An overview camera looks down on a robot's work area from a mast. This part carries the camera and is set by the technician on site.

- Mast: plain round aluminium tube, 20 mm in diameter, with no holes. The part must slide and turn on it, then hold.
- The camera's case has a flat foot, 24 mm wide and 11 mm high, with two M3 threads 14 mm apart, 4.5 mm above its lower edge. Screws come from the side that faces the work, through 5 mm.
- The lens looks 15° below the square to that foot. It must look 50° below the horizontal.
- Measured square to the foot and along it, case and lead reach 28 mm behind the foot's face and 43 mm above the line of its threads. They must clear the mast and whatever grips it.
- Camera and case weigh under 50 g, but get knocked during cleaning.

The lens already looks 15° down, so the mounting tab is tilted by the remaining 35°. It stands 44 mm in front of the mast's axis. That leaves about 12 mm between the back of the camera case and the sleeve.

The weight is trivial; holding its direction after a knock is not. The sleeve is therefore 50 mm long and 30 mm in diameter, with a 20.1 mm bore. It is slit along one side, and two M3 bolts, 30 mm apart, draw it shut against nuts in hexagonal traps. A printed bore can come out 0.2 mm tight, which is more than its 0.1 mm of play; it is then dressed with emery cloth until the loosened sleeve slides and turns freely.

An 18 mm wide arm runs from the sleeve to the tab, which is 26 x 18 mm and 5 mm thick, with countersunk holes so that no head stands out. One PA12 print joins sleeve, arm and tilted tab without a fixture, and is built with the bore upright so that the bore comes out round.

The part in FreeCAD (millimetres):

```python
"""Mast head."""

import FreeCAD as App
import Part
from FreeCAD import Vector
import math

FIT, LEAD = 0.15, 0.5                       # play a side on printed seats; lead-in chamfer
CLEAR = {2.2: 2.6, 3: 3.4, 4: 4.5, 5: 5.5}  # clearance holes
SUNK_HEAD = {3: 6.72, 4: 8.96, 5: 11.2}     # ISO 10642
WASHER_D = {3: 7, 4: 9}
M3_NUT = (5.5, 2.4)                         # ISO 4032: across flats, height
CAMERA_FOOT = 7
MAST_D = 20
FOOT_D = 30
MAST_PLAY = 0.05
MAST_SLIT = 1.5
MAST_BOLT_X = 13.5
MAST_EAR = (18, 14, 16)
HEAD_Z, HEAD_H, HEAD_REACH, HEAD_TILT = 600, 50, 44, 35
X = Vector(1, 0, 0)
Y = Vector(0, 1, 0)
Z = Vector(0, 0, 1)


def block(x0, x1, y0, y1, z0, z1):
    return Part.makeBox(x1 - x0, y1 - y0, z1 - z0, Vector(x0, y0, z0))


def posts(places, d, height, lead):
    """Round bosses that stand on the places."""
    shapes = []
    for p in places:
        shapes.append(Part.makeCylinder(d / 2, height - lead, p))
        shapes.append(Part.makeCone(d / 2, d / 2 - lead, lead, p + Z * (height - lead)))
    return shapes


def holes(places, out, d, depth, lead=0):
    shapes = []
    for p in places:
        shapes.append(Part.makeCylinder(d / 2, depth, p, out * -1))
        if lead:
            shapes.append(Part.makeCone(d / 2 + lead, d / 2, lead, p, out * -1))
    return shapes


def sunk_holes(places, out, size, depth):
    return holes(places, out, CLEAR[size], depth, (SUNK_HEAD[size] - CLEAR[size]) / 2)


def bored_holes(places, out, size, grip, above):
    """Clearance holes under screw heads or their washers, counterbored above them."""
    return (holes(places, out, CLEAR[size], grip)
            + holes([p + out * above for p in places], out, WASHER_D[size] + 0.6, above))


def nut_pockets(places, flats, depth):
    """Hexagonal pockets that go down along -Y, with corners up and down."""
    r = flats / 2 / math.cos(math.pi / 6)
    shapes = []
    for p in places:
        corners = [p + Vector(r * math.sin(k * math.pi / 3), 0, r * math.cos(k * math.pi / 3)) for k in range(6)]
        hexagon = Part.Face(Part.makePolygon(corners + corners[:1]))
        shapes.append(hexagon.extrude(Y * -depth))
    return shapes


CAMERA_FOOT_SCREWS = [Vector(5, k * CAMERA_FOOT, 0) for k in (-1, 1)]
HEAD_BOLTS = [(MAST_BOLT_X, HEAD_Z + HEAD_H * f) for f in (0.2, 0.8)]
MAST_CAMERA = App.Placement(Vector(0, HEAD_REACH, HEAD_Z + 12), App.Rotation(Z, 90) * App.Rotation(Y, HEAD_TILT))


def mast_clamp(body, z0, z1, slit_z, bolts):
    """The bore for the mast, and at each bolt an ear with a trap for its nut, and a slit that the bolt draws shut."""
    reach, thick, high = MAST_EAR
    ears = [block(0, reach, -thick / 2, thick / 2, z - high / 2, z + high / 2) for _, z in bolts]
    body = body.multiFuse(ears).removeSplitter()
    cuts = holes([Vector(0, 0, z1)], Z, MAST_D + 2 * MAST_PLAY, z1 - z0, LEAD)
    cuts += bored_holes([Vector(x, -thick / 2, z) for x, z in bolts], Y * -1, 3, thick, FOOT_D / 2)
    cuts += nut_pockets([Vector(x, thick / 2 + FOOT_D / 2, z) for x, z in bolts],
                        M3_NUT[0] + 2 * FIT, FOOT_D / 2 + M3_NUT[1])
    cuts.append(block(0, FOOT_D, -MAST_SLIT / 2, MAST_SLIT / 2, slit_z, z1))
    for c in cuts:
        body = body.cut(c)
    return body


def make_mast_head():
    """A sleeve with an arm for the overview camera. Drawn in place: z runs up the mast's axis from the counter top, 600 below the sleeve, and the camera looks toward +Y."""
    sleeve, rim = posts([Vector(0, 0, HEAD_Z)], FOOT_D, HEAD_H, 1.5)

    plate = block(0, 5, -CAMERA_FOOT - 6, CAMERA_FOOT + 6, -12, 6)
    plate = plate.makeFillet(3, [e for e in plate.Edges if abs(e.Length - 5) < 1e-6])
    plate = plate.transformed(MAST_CAMERA.toMatrix())

    toe = MAST_CAMERA.multVec(Vector(2, 0, -8))
    points = [(8, HEAD_Z), (toe.y - 3, toe.z - 4), (toe.y + 1, toe.z + 1), (toe.y - 12, toe.z + 7), (8, HEAD_Z + 24)]
    profile = [Vector(-9, y, z) for y, z in points]
    arm = Part.Face(Part.makePolygon(profile + profile[:1])).extrude(X * 18)

    body = sleeve.multiFuse([rim, plate, arm]).removeSplitter()
    body = mast_clamp(body, HEAD_Z - 10, HEAD_Z + HEAD_H, HEAD_Z, HEAD_BOLTS)
    screws = [MAST_CAMERA.multVec(s) for s in CAMERA_FOOT_SCREWS]
    for c in sunk_holes(screws, MAST_CAMERA.Rotation.multVec(X), 3, 5):
        body = body.cut(c)
    return body.removeSplitter()


result = make_mast_head()
Part.show(result)
```
